The body carries all of a desktop fume extractor and lets 40 m³/h out behind and below, through openings that keep fingers out; hot irons lie nearby, and 20,000 are needed a year. In mm from the centre of its underside (x right, y rear, z up), it holds a 32 high blower on M4 bolts at (38.5, −66.5) and (−66.5, 38.5), a 169.6 square deck at z = 36 on 3.9 screws at (±77, 77), (−77, −77) and (26, −77), and feet on 3.9 screws at (±77, ±77). Above the deck stands a 166.6 square cartridge in 3 mm foam, with a pad on it that ends at z = 76; a lid 175.8 wide inside seals on the rim; an M19 button (x = 59, z = 22) sits in front, an M12 socket with 11 mm flats (x = 59, z = 18) behind, a cable tie holds their leads to the floor at (66, 28), and each side takes a latch with a 5 mm locating hole at z = 50, 2.9 screws at y = ±5, z = 30.5, and 50 N of upward pull.

One open tub can hold everything, so it is injection moulded in flame-retardant ABS with 2 mm walls and 0.5° of draft. It is 175 square at the rim and 79 high, which leaves about 2 mm beside the cartridge and squeezes its foam by 30%.

Posts 8.5 across carry the deck. The post by the button is cut to a 13.5 high boss, which leaves room for a socket over the button's nut. That corner's deck screw moves to x = 26 and so keys the deck. Thin ribs on the walls support the deck's edge between screws.

Exhaust slots are 4 wide: 16 behind and 34 in the floor, about 3,500 mm² together, so air leaves at roughly 3 m/s.

The walls lean with their draft, so each latch gets an upright seat. A 4.8 mm peg on it takes the pull: 50 N on 18 mm² is 2.8 MPa. Side slides form the seats, the rear slots and the wall holes.

CAD program (build123d, mm):

```python
"""Body. Its origin is the centre of its underside.

RIM_Z, FLOOR_Z, DECK_Z, BUTTON_Z, SOCKET_Z, REAR_VENT_Z and LATCH_Z count from the table, FOOT_H lower.
"""

import math
from build123d import *

WALL = 2
RIB = 1.2
DRAFT = 1
FINE_DRAFT = 0.5  # polished walls, ribs and bores
CLEAR_3 = 3.2
PILOT_4, CLEAR_4 = 3.1, 4.5  # for 3.9 thread-forming screws and M4
FOOT_H = 12
FOOT_PITCH = 154
BODY_W, BODY_H, BODY_R = 175, 79, 9
RIM_Z = FOOT_H + BODY_H
FLOOR_Z = FOOT_H + WALL
POST_D, LOW_BOSS_H, KEY_POST_X = 8.5, 13.5, 26
LOW_BOSS, *CORNER_POSTS = [(x * FOOT_PITCH / 2, y * FOOT_PITCH / 2) for x in (1, -1) for y in (-1, 1)]
POSTS = [*CORNER_POSTS, (KEY_POST_X, -FOOT_PITCH / 2)]  # the odd one keys the deck and clears a socket on the button's nut
LEDGE_PITCH, LEDGE_W, LEDGE_T, CORNER_LEDGE_Y = 70, 4, 1.5, -68  # wall ribs under the deck
VENTS, VENT_PITCH, VENT_W, VENT_L, VENT_AT = 17, 7, 4, 16, (-7, 63.5)
VENT_ROW_PITCH, VENT_RIB_H = 18.5, 3
REAR_VENTS, REAR_VENT_L, REAR_VENT_Z = 16, 24, 31  # facing the blower's outlet
TIE_AT, TIE_H = (66, 28), 4  # bridge for the cable tie
BUTTON_X, BUTTON_Z = 59, 34
BUTTON_THREAD = 19
SOCKET_X, SOCKET_Z = 59, 30
SOCKET_THREAD = 12
SOCKET_FLATS = 11
PANEL_PLAY = 0.2
BLOWER_AT = (-18, -14)  # impeller axis
BLOWER_H = 32
BLOWER_PITCH = 105
SCROLL_GROWTH = 4
EARS = [(SCROLL_GROWTH + side * BLOWER_PITCH / 2, -side * BLOWER_PITCH / 2) for side in (1, -1)]
INLET_SEAL_GAP = 2
DECK_Z = FLOOR_Z + BLOWER_H + INLET_SEAL_GAP
POST_H = DECK_Z - FOOT_H
LATCH_Z = 62
LATCH_W, LATCH_T = 24.5, 1.6
LEVER_PIVOT = (7.5, 0)
LEVER_FOOT = -24
LEVER_TOP = LEVER_PIVOT[0] - LATCH_T  # meets the base when the lever is open
LATCH_SCREW_Z = -19.5
LATCH_SCREW_PITCH = 10
PEG_D = 4.8
ON_FLOOR = (Align.CENTER, Align.CENTER, Align.MIN)


def tapered_square(side, radius, height, angle):
    """A block with round corners that narrows upward from z = 0."""
    with BuildPart() as block:
        with BuildSketch():
            RectangleRounded(side, side, radius)
        extrude(amount=height, taper=angle)
    return block.part


def pilot(d, depth):
    """A drafted hole for a thread-forming screw: widest at z = 0, and d across at half its depth."""
    lean = depth / 2 * math.tan(math.radians(FINE_DRAFT + 0.1))
    return Solid.make_cone(d / 2 + lean, d / 2 - lean, depth)


def tub(inset):
    """The body's outside, or the room that lies so far inside it."""
    return Pos(Z=BODY_H) * Rot(X=180) * tapered_square(BODY_W - 2 * inset, BODY_R - inset, BODY_H - inset, FINE_DRAFT)


def on_wall(x, z, side):
    """A place on the body's drafted front (-1) or rear (1) wall, with z pointing out of it."""
    y = BODY_W / 2 - (RIM_Z - z) * math.tan(math.radians(FINE_DRAFT))
    return Pos(x, side * y, z) * Rot(X=-side * (90 + FINE_DRAFT))


BUTTON_PLACE = on_wall(BUTTON_X, BUTTON_Z, -1)
SOCKET_PLACE = on_wall(SOCKET_X, SOCKET_Z, 1) * Rot(Z=90)  # tags side by side
LATCH_PLACES = [Rot(Z=turn) * Pos(BODY_W / 2, 0, LATCH_Z) for turn in (0, 180)]
IN_BODY = Pos(Z=-FOOT_H)


def tie_window():
    with BuildPart() as window, Locations(TIE_AT):
        Box(10, 5, TIE_H, align=ON_FLOOR)
    return window.part


def latch_footprint():
    with BuildSketch() as footprint:
        with Locations((0, LEVER_TOP)):
            RectangleRounded(LATCH_W, LEVER_TOP - LEVER_FOOT, 1, align=(Align.CENTER, Align.MAX))
    return footprint.sketch


with BuildPart() as body:
    add(tub(0))  # drafted walls
    fillet(body.edges().group_by(Axis.Z)[0], 1)
    add(tub(WALL), mode=Mode.SUBTRACT)
    fillet(body.faces().filter_by(Plane.XY).sort_by(Axis.Z)[1].edges(), 0.8)
    # Posts and wall ribs carry the deck
    with BuildSketch(Plane.XY.offset(WALL)):
        with Locations(*POSTS):
            Circle(POST_D / 2)
        with PolarLocations(BODY_W / 2 - WALL, 4), GridLocations(0, LEDGE_PITCH, 1, 2):
            Rectangle(LEDGE_W, LEDGE_T, align=(Align.MAX, Align.CENTER))
        with Locations((BODY_W / 2 - WALL, CORNER_LEDGE_Y)):
            Rectangle(LEDGE_W, LEDGE_T, align=(Align.MAX, Align.CENTER))
    extrude(amount=DECK_Z - FLOOR_Z, taper=FINE_DRAFT)
    with BuildSketch(Plane.XY.offset(WALL)), Locations(LOW_BOSS):
        Circle(POST_D / 2)
    extrude(amount=LOW_BOSS_H - WALL, taper=FINE_DRAFT)
    with Locations(LOW_BOSS, *POSTS, *[Pos(*post, POST_H) * Rot(X=180) for post in POSTS]):
        add(pilot(PILOT_4, POST_H / 2), mode=Mode.SUBTRACT)
    with BuildSketch(Plane.XY.offset(WALL)), Locations(VENT_AT):
        Rectangle((VENTS + 1) * VENT_PITCH, RIB)  # between the rows of slots
    extrude(amount=VENT_RIB_H, taper=DRAFT)
    # Screw holes, exhaust slots and the tie bridge over its window
    with BuildSketch():
        with Locations(BLOWER_AT), Locations(*EARS):
            Circle(CLEAR_4 / 2)
        with Locations(VENT_AT), GridLocations(VENT_PITCH, VENT_ROW_PITCH, VENTS, 2):
            SlotOverall(VENT_L, VENT_W, rotation=90)
    extrude(amount=BODY_H, mode=Mode.SUBTRACT)
    with BuildSketch(Plane.XZ.offset(-BODY_W / 2)):
        with Locations((VENT_AT[0], REAR_VENT_Z - FOOT_H)), GridLocations(VENT_PITCH, 0, REAR_VENTS, 1):
            SlotOverall(REAR_VENT_L, VENT_W, rotation=90)
    extrude(amount=2 * WALL, mode=Mode.SUBTRACT)
    with BuildSketch(Plane.XY.offset(WALL)), Locations(TIE_AT):
        Rectangle(3, 9)
    extrude(amount=TIE_H, taper=3)
    add(tie_window(), mode=Mode.SUBTRACT)
    with BuildSketch(IN_BODY * BUTTON_PLACE):
        Circle((BUTTON_THREAD + PANEL_PLAY) / 2)
    with BuildSketch(IN_BODY * SOCKET_PLACE):
        Circle((SOCKET_THREAD + PANEL_PLAY) / 2)
        Rectangle(2 * SOCKET_THREAD, SOCKET_FLATS + PANEL_PLAY, mode=Mode.INTERSECT)
    extrude(amount=2 * WALL, both=True, mode=Mode.SUBTRACT)
    # Upright seats with a locating peg under the latches
    seats = [IN_BODY * place * Plane.YZ.location for place in LATCH_PLACES]
    with BuildSketch(*seats):
        add(latch_footprint())
    extrude(amount=-WALL / 2)
    with BuildSketch(*seats):
        Circle(PEG_D / 2)
    extrude(amount=LATCH_T)
    with BuildSketch(*seats):
        with Locations((0, LATCH_SCREW_Z)), GridLocations(LATCH_SCREW_PITCH, 0, 2, 1):
            Circle(CLEAR_3 / 2)
    extrude(amount=-2 * WALL, mode=Mode.SUBTRACT)

result = body.part
```
